Four sealed battery blocks have to travel in and out of a cart as one load, and they need a tray. Each block is 172 x 330 mm and weighs 30 kg. They stand two by two, with 9 mm between the rows, which run in y.

Datum is the centre of the tray's underside. The tray hangs between two drawer slides whose faces are at x ±183. Each slide takes M5 screws at y -300, 0 and 300, 36 up, put in from the slide's side; nobody can reach a nut once the blocks are in. Two 8 mm hold-down rods stand between the rows at (0, ±50) and are welded in. Packing strips from 1 to 5 mm thick take up the blocks' tolerance. In y there is room for ±345.

The cart stops at 2 m/s². Indoors, 40 a year.

The blocks take 353 x 660 mm. The slides allow 366 outside, so in 3 mm sheet the inside is 360 wide; I make it 667 long. That leaves 3.5 mm for packing on every side.

Walls 55 high stop the blocks from sliding and carry the slide screws. Each long wall has three M5 threads cut in the sheet itself, drilled 4.2 mm. Clinch nuts would need no holding either, but they stand 2 mm proud inside. They would fit in the nominal gap of 3.5 mm, but not where wide blocks leave room for only a 1 mm strip: there the nuts at y ±300 would press 1 mm into the blocks' cases. The screws are M5 x 6: past the slide's 2.5 mm wall and the tray's 3 mm they end 0.5 mm inside, which leaves 0.5 mm to the widest blocks. An M5 x 8 would reach 2.5 mm inside and must not be used. 3 mm of steel gives nearly four threads, and the blocks' weight pulls across the screws, not along them.

The floor hangs from its long sides. With 1180 N spread over it, bending is 1180 x 0.36/8 = 53 N m, or about 55 MPa in 3 mm S235 at the rods' holes, and it sags by 2.3 mm at most. Two 8.2 mm holes locate the hold-down rods for welding.

One laser-cut blank is folded up on four sides. The corners stay open: the blocks are sealed, so the tray needn't hold liquid, and four corner welds are saved. It is coated after the rods are welded, with the six threads plugged.

The part in FreeCAD (millimetres):

```python
"""Battery tray."""

import FreeCAD as App
import Part
from FreeCAD import Vector

X, Z = Vector(1, 0, 0), Vector(0, 0, 1)
SIDES = (-1, 1)
SCREW_DRILL = 4.2  # tapped M5 in the wall; a nut would stand proud into the blocks
SKIRT = 130
LOW_RAIL_H = 60
LOW_RAIL_TOP = SKIRT + LOW_RAIL_H
TRAY_T, TRAY_W, TRAY_L, TRAY_H, TRAY_Z = 3, 366, 673, 55, LOW_RAIL_TOP + 6
CLAMP_ROD_Y = 50
SLIDE_Z = LOW_RAIL_TOP + 42
TRAY_SCREWS = (-300, 0, 300)


def holes(d, points, axis, depth):
    """Round bars to cut away, that start at points and run along axis."""
    return [Part.makeCylinder(d / 2, depth, Vector(*p), axis) for p in points]


def folded(half_width, half_length, t, radius):
    """A channel of bent sheet along y, open at the top; radius is the inside one."""
    a, b = half_width, half_width - t
    section = [(-a, TRAY_H), (-a, 0), (a, 0), (a, TRAY_H), (b, TRAY_H), (b, t), (-b, t), (-b, TRAY_H)]
    points = [Vector(x, -half_length, z) for x, z in section]
    sheet = Part.Face(Part.makePolygon(points + points[:1])).extrude(Vector(0, 2 * half_length, 0))
    for z, bend in ((0, radius + t), (t, radius)):
        # the edges along y have their centres at y = 0
        corners = [e for e in sheet.Edges
                   if abs(e.CenterOfMass.y) < 0.01 and abs(e.CenterOfMass.z - z) < 0.01]
        sheet = sheet.makeFillet(bend, corners)
    return sheet


w, l, r = TRAY_W / 2, TRAY_L / 2, 2 * TRAY_T
tray = folded(w, l - r - TRAY_T, TRAY_T, TRAY_T)
ends = folded(l, w - r - TRAY_T, TRAY_T, TRAY_T).rotated(Vector(0, 0, 0), Z, 90)
tray = tray.fuse(ends).removeSplitter()
tray = tray.cut(
    holes(SCREW_DRILL, [(-w, y, SLIDE_Z - TRAY_Z) for y in TRAY_SCREWS], X, TRAY_W)
    + holes(8.2, [(0, s * CLAMP_ROD_Y, 0) for s in SIDES], Z, TRAY_T)
)

result = tray
Part.show(result)
```
